A spring-loaded bar holds paving stones down while a clamp opens. Two levers on a common shaft lift it again; design one lever.
- Shaft: 25 mm diameter. The lever is fixed to a steel hub of 40 mm diameter on it.
- It lifts a hardened sleeve, 14 mm in diameter, that moves straight up and down 73 mm from the shaft's axis, over 50 mm: its middle goes from 8 mm below the height of that axis to 42 mm above it.
- It must only lift. When the bar rests on stones, the lever goes on down without it.
- It passes through an upright slot 14 mm wide, 45 to 51 mm from the shaft's axis, which reaches from 32 mm below that axis to 38 mm above it.
- Normal load is 0.5 kN. If one end of the bar snags, this lever takes the shaft's whole 180 N m.
- Sand gets between lever and sleeve, and there is no regular greasing.
- 600 a year.

An open edge under the sleeve lifts it and lets it go, where a pinned joint would pull the bar down too. The edge then has to bear a small round sleeve on a narrow line.

On 8 mm of width, 0.5 kN makes about 570 MPa of contact pressure, and a snagged bar's 2.5 kN about 1,270 MPa. Structural steel with a yield of 355 MPa starts to dent near 600. I therefore cut the lever from 450 HB wear plate by laser, and weld it warm to its hub.

The contact wanders from 71 to 83 mm along the lever as it swings. The lifting edge is straight from 44 to 86 mm and ends in a 9 mm nose. The other edge is hollowed to leave 21 mm of height at 44 mm, where the snag load makes about 145 MPa. At 8 mm thick it has 3 mm free on each side in the slot.

The model, in CadQuery:

```python
"""Lifting lever, drawn upside down: the shaft's axis is at the origin, and the edge that lifts faces -y."""

import math
import cadquery as cq

SHAFT_D = 25
LEVER_T = 8
LIFTER_R = 9


def belt(*circles):
    """An outline as a belt would lie anticlockwise round circles (x, y, r); a negative r is a hollow."""
    runs = []
    for (x0, y0, r0), (x1, y1, r1) in zip(circles, circles[1:] + circles[:1]):
        angle = math.atan2(y1 - y0, x1 - x0) - math.acos((r0 - r1) / math.hypot(x1 - x0, y1 - y0))
        c, s = math.cos(angle), math.sin(angle)
        runs.append(((x0 + r0 * c, y0 + r0 * s), (x1 + r1 * c, y1 + r1 * s)))
    outline = cq.Workplane("XY").moveTo(*runs[0][0])
    for (_, end), (following, _) in zip(runs, runs[1:] + runs[:1]):
        outline = outline.lineTo(*end).tangentArcPoint(following, relative=False)
    return outline.close()


hollow = 40
result = (
    belt((0, 0, 24), (44, -LIFTER_R - hollow, -hollow), (86, 0, LIFTER_R), (44, LIFTER_R + hollow + 3, -hollow))
    .moveTo(0, 0)
    .circle((SHAFT_D + 0.5) / 2)
    .extrude(LEVER_T / 2, both=True)
)
```
